- Closes a purged elbow housing and carries the forearm: at most 830 N m static, 2,450 N m peak. 400 a year.
- Datum: forearm axis; (across, up) in mm.
- Housing, behind: M8 at (−128, 112), (−55, 112), (20, 112), (80, 112), (−128, −117), (−70, −119), (45, −120), (84, −106); 8 mm dowels (−99, −118), (50, 112).
- Beam, in front: 42 mm thick arc, radius 80, ±32° about straight down; M8 at radii 66 and 92, ±15°.
- Three shafts, radius 80, at 0° and ±30° from down: 28 × 7 bearings sliding on 2 mm wave washers.
- Gear case, behind: M6 (−96, 19), (−30, 19), (79, 19), (77, −57); 6 mm dowels (−80, 18), (63, 20).
- Pumps, in front: 36 mm O-ringed stubs (−108, −72), (−70, 54); three M4 on 46 mm.
- Rail: M10 (−10, 62). Air outlet: G1/2 (62, 66).

Nearly everything on the forearm meets in this plate, so accurate positions matter more than shape. It is milled from 6061-T6 plate and painted outside the seats.

The bearings set the thickness. From behind, each seat is 9 mm deep: 7 for the bearing and 2 for its wave washer. From the front, the beam stands in a socket 3 mm deep, which takes the shear off its screws. The 4 mm between them is the washer's shoulder, and the total is 16 mm.

Bearing seats and the gear case's dowel holes are cut from the same face, so the gear centres do not depend on turning the plate over. The beam's screw heads are sunk 7 mm, with 6 mm of metal left under them.

The pump bores have a 30° lead-in that eases the O-rings in, because these bores also seal the purged room. The outline is 260 mm wide and up to 276 mm high, which covers the housing's screws.

The model, in CadQuery:

```python
"""Nose plate. The origin is where the forearm axis meets the elbow's axis; x points rearward, y across (to the right, seen from behind) and z up."""

import math
import cadquery as cq

CLEAR = {3: 3.4, 4: 4.5, 5: 5.5, 6: 6.6, 8: 9, 10: 11, 12: 13.5, 16: 17.5, 20: 22}
G12 = 20.96
LEAD_IN, RING_LEAD = 0.5, 1.5


def end(x):
    """Looks toward +x; its coordinates are y and z."""
    return cq.Workplane("YZ", origin=(x, 0, 0))


def polar(r, angle, centre=(0, 0)):
    return centre[0] + r * math.cos(math.radians(angle)), centre[1] + r * math.sin(math.radians(angle))


def bolt_circle(d, count, start=None, centre=(0, 0)):
    return [polar(d / 2, (180 / count if start is None else start) + k * 360 / count, centre) for k in range(count)]


NOSE_X = -259
NOSE_T = 16
NOSE_SCREWS = [(-128, 112), (-55, 112), (20, 112), (80, 112), (-128, -117), (-70, -119), (45, -120), (84, -106)]
NOSE_DOWELS = [(-99, -118), (50, 112)]
NOSE_FRONT = NOSE_X - NOSE_T
RING_MODULE = 2
RING_TEETH = 63
WRIST_PINION = 17
SHAFT_R = RING_MODULE * (RING_TEETH + WRIST_PINION) / 2
SHAFT_ANGLE = {4: -120, 5: -60, 6: -90}
SHAFTS = {j: polar(SHAFT_R, a) for j, a in SHAFT_ANGLE.items()}
SHAFT_BEARING = {"bore": 15, "outer": 28, "width": 7}
BEAM_T = 42
BEAM_SPREAD = 32
BEAM_SOCKET = 3
BEAM_SCREWS = [polar(r, a) for r in (66, 92) for a in (-105, -75)]
NOSE_SUNK = 7
RAIL_AT = (-10, 62)
PUMPS = [(-108, -72), (-70, 54)]
PUMP_STUB = 36
PUMP_CIRCLE = 46
PUMP_SCREWS = [p for centre in PUMPS for p in bolt_circle(PUMP_CIRCLE, 3, 90, centre)]
GEAR_CASE_SCREWS, GEAR_CASE_DOWELS = [(-96, 19), (-30, 19), (79, 19), (77, -57)], [(-80, 18), (63, 20)]
EXHAUST_SPOT = (62, 66)  # purge air leaves here through a flow switch, after pedestal, turret, upper arm and elbow
SHAFT_SHOULDER = 19
WAVE_GAP = 2


def crescent(workplane, thickness, r=SHAFT_R, spread=BEAM_SPREAD):
    """The beam's section: it follows the three shafts round the hose guide."""
    middle = SHAFT_ANGLE[6]
    first, last = middle - spread, middle + spread
    inner, outer = r - thickness / 2, r + thickness / 2
    return (
        workplane.moveTo(*polar(outer, first))
        .threePointArc(polar(outer, middle), polar(outer, last))
        .threePointArc(polar(thickness / 2, last + 90, polar(r, last)), polar(inner, last))
        .threePointArc(polar(inner, middle), polar(inner, first))
        .threePointArc(polar(thickness / 2, first - 90, polar(r, first)), polar(outer, first))
        .close()
    )


NOSE_OUTLINE = [(-152, -137), (108, -127), (108, 129), (-152, 139)]

plate = end(NOSE_FRONT).polyline(NOSE_OUTLINE).close().extrude(NOSE_T).edges("|X").fillet(10)

# shaft bearing seats, with a lead-in
plate = (
    plate.copyWorkplane(end(NOSE_X))
    .pushPoints(list(SHAFTS.values()))
    .cboreHole(SHAFT_SHOULDER + 2, SHAFT_BEARING["outer"], SHAFT_BEARING["width"] + WAVE_GAP)
    .faces(">X")
    .edges("%CIRCLE")
    .edges(cq.selectors.RadiusNthSelector(-1))
    .chamfer(LEAD_IN)
)

# screws, dowels and the exhaust port, from the rear
plate = (
    plate.copyWorkplane(end(NOSE_X))
    .pushPoints(PUMP_SCREWS).hole(CLEAR[4])
    .pushPoints(NOSE_SCREWS).hole(CLEAR[8])
    .pushPoints([RAIL_AT]).hole(CLEAR[10])
    .pushPoints(GEAR_CASE_SCREWS).hole(6)
    .pushPoints(GEAR_CASE_DOWELS).hole(6, 8)
    .pushPoints(NOSE_DOWELS).hole(8, 10)
    .pushPoints(BEAM_SCREWS).cboreHole(CLEAR[8], 14, NOSE_SUNK)
    .pushPoints([EXHAUST_SPOT]).hole(G12)
)

# pump seats, from the front; a 30 degree cone eases the O-ring in
front = cq.Workplane(cq.Plane(origin=(NOSE_FRONT, 0, 0), xDir=(0, 1, 0), normal=(-1, 0, 0)))
plate = (
    plate.copyWorkplane(front)
    .pushPoints([(y, -z) for y, z in PUMPS])
    .cskHole(PUMP_STUB, PUMP_STUB + 2 * RING_LEAD * math.tan(math.radians(30)), 60)
)

# socket for the beam
socket = crescent(end(NOSE_FRONT), BEAM_T + 0.1).extrude(BEAM_SOCKET)

result = plate.cut(socket)
```
